Two upright push rods work the tip ejector in a pipetting head. Near the end of its downstroke, the piston bar presses on them and they push the ejector plate down. Springs then lift rods and plate again. Heights are from the plate's top face, at rest.

- **Ejector plate:** 4.76 mm stainless steel, fixed to the lower ends of both rods, 84 mm apart. Its underside is open to tools.
- **Cylinder block:** from 2 to 42 mm, with a 5 mm reamed bore that guides each rod. The rods go in from below, before the springs.
- **Return spring:** 7 mm outside, 5.8 mm inside. It stands on the block around the rod and pushes the rod up; its fitted length is 16 mm.
- **Piston bar:** its flat underside is at 67 mm and descends 8 mm. Only the last 5.5 mm may move the plate.

The bar pushes with up to 140 N in all, so allow 70 N a rod. Expect ethanol vapour and wipes. Order quantity is 600 a year.

The rod's length sets when ejection starts. With the bar at 67 mm and 2.5 mm of free travel, the top must stand at 64.5 mm.

I chose stainless 303 bar, which turns easily and stands ethanol. The shank is ground to 4.95 mm, for 0.05 mm of play in the 5 mm bore. It has no shoulder, so it passes up through the block.

A groove 4 mm across takes a 0.7 mm clip, fitted after the spring. The groove's upper edge is at 58.7 mm, so the clip's underside holds the spring at 16 mm.

The lower end has an M3 thread, 6 mm deep, for a screw through the plate. A round rod would turn with that screw, so a 2 mm cross hole takes a holding pin. It lies 3 mm below the top, above the clip, where it stays clear of the guide bore in use.

The cross hole is the weakest section, with about 9.6 mm² left: 70 N / 9.6 mm² = 7 MPa, which is low for this steel.

CAD program (CadQuery, mm):

```python
"""Ejector rod."""

import cadquery as cq

BLOCK_Z = 297
BLOCK_H = 40
CONE_COLLAR = 2
ROD_D = 5
ROD_PLAY = 0.05
ROD_OVER = 6.5
ROD_THREAD = 6
CLIP_D = 4
CLIP_T = 0.7
TOMMY_D, TOMMY_DOWN = 2, 3  # a pin holds each rod while its screw is tightened
SPRING_L = 16
BLOCK_TOP = BLOCK_Z + BLOCK_H
EJECTOR_Z = BLOCK_Z - CONE_COLLAR
ROD_GROOVE_Z = BLOCK_TOP + SPRING_L - EJECTOR_Z

r, groove, top = (ROD_D - ROD_PLAY) / 2, ROD_GROOVE_Z, ROD_GROOVE_Z + ROD_OVER
rod = (
    cq.Workplane("XZ")
    .polyline([
        (0, ROD_THREAD), (1.5, ROD_THREAD), (1.5, 0), (r, 0),
        (r, groove - 0.1), (CLIP_D / 2, groove - 0.1),
        (CLIP_D / 2, groove + CLIP_T), (r, groove + CLIP_T),
        (r, top - 0.3), (r - 0.3, top), (0, top),
    ])
    .close()
    .revolve(360, (0, 0, 0), (0, 1, 0))
)
tommy_hole = (
    cq.Workplane("YZ", origin=(0, 0, top - TOMMY_DOWN))
    .circle(TOMMY_D / 2)
    .extrude(ROD_D, both=True)
)

result = rod.cut(tommy_hole)
```
